A 13 kg battery pack, 400 × 150 × 155 mm, lies on the floor of a robot hull between warm motors and needs a tray that keeps it in place sideways and shields it from them; 200 a year, in a dry hull. From the pack's centre and the floor, four M6 studs with 7.5 mm bases stand at ±220 along and ±46 across, and also hold two straps over the pack. The tray is lowered in after the motors, whose flanks are 82 mm from the centre line and reach 67 mm above the floor; at one end, screw heads 72 mm from the centre line begin 227 mm out, and a cross beam begins at 238 mm.

The straps hold the pack down and lengthwise, so the tray needs only a floor and two sides. It is a channel of 2 mm 5052, laser-cut with two bends.

Inside it is 152 mm wide, 1 mm clear on each side of the pack. Outside it is 156 mm, which leaves 4 mm to the motors. The sides are 72 mm high. That is 5 mm above the motors, so their flanks don't face the pack directly.

The floor runs on past the pack to carry the studs, 466 mm in all, and stops 5 mm short of the cross beam. On its way down it must pass the screw heads at 72 mm, so both ends narrow to 132 mm. Making both ends alike means it can't be put in the wrong way round.

The stud holes are 8 mm and drop over the 7.5 mm bases, so the tray lies flat on the floor.

The model, in CadQuery:

```python
"""Battery tray."""

import math

import cadquery as cq

SHEET = 2
BATTERY_L = 400
BATTERY_W = 150
CRADLE_L, CRADLE_END_W, CRADLE_H = 466, 132, 72  # its bright sides shield the pack from the motors
STRAP_Y = 46
STRAP_SCREW_X = 220
STRAP_SCREWS = [(i * STRAP_SCREW_X, j * STRAP_Y) for i in (-1, 1) for j in (-1, 1)]
WELD_STUD_HOLE = 8

x, y = BATTERY_L / 2, BATTERY_W / 2 + 1 + SHEET
end = [(x + 2 * SHEET, -y), (CRADLE_L / 2, -CRADLE_END_W / 2), (CRADLE_L / 2, CRADLE_END_W / 2), (x + 2 * SHEET, y)]

# The floor stops where the side bends begin
bend_y, bend_z = y - 2 * SHEET, 2 * SHEET
floor = (
    cq.Workplane("XY")
    .polyline([(i * u, i * v) for i in (1, -1) for u, v in end])
    .close()
    .extrude(SHEET)
    .intersect(cq.Workplane("XY").box(CRADLE_L, 2 * bend_y, 4 * SHEET))
    .faces(">Z")
    .workplane(origin=(0, 0, 0))
    .pushPoints(STRAP_SCREWS)
    .hole(WELD_STUD_HOLE)
)

# Side flange with its bend, of inside radius SHEET
c = math.sqrt(0.5)
side = (
    cq.Workplane("YZ")
    .moveTo(bend_y, 0)
    .threePointArc((bend_y + 2 * SHEET * c, bend_z - 2 * SHEET * c), (y, bend_z))
    .lineTo(y, CRADLE_H)
    .lineTo(y - SHEET, CRADLE_H)
    .lineTo(y - SHEET, bend_z)
    .threePointArc((bend_y + SHEET * c, bend_z - SHEET * c), (bend_y, SHEET))
    .close()
    .extrude(x, both=True)
)

result = floor.union(side).union(side.mirror("XZ"))
```
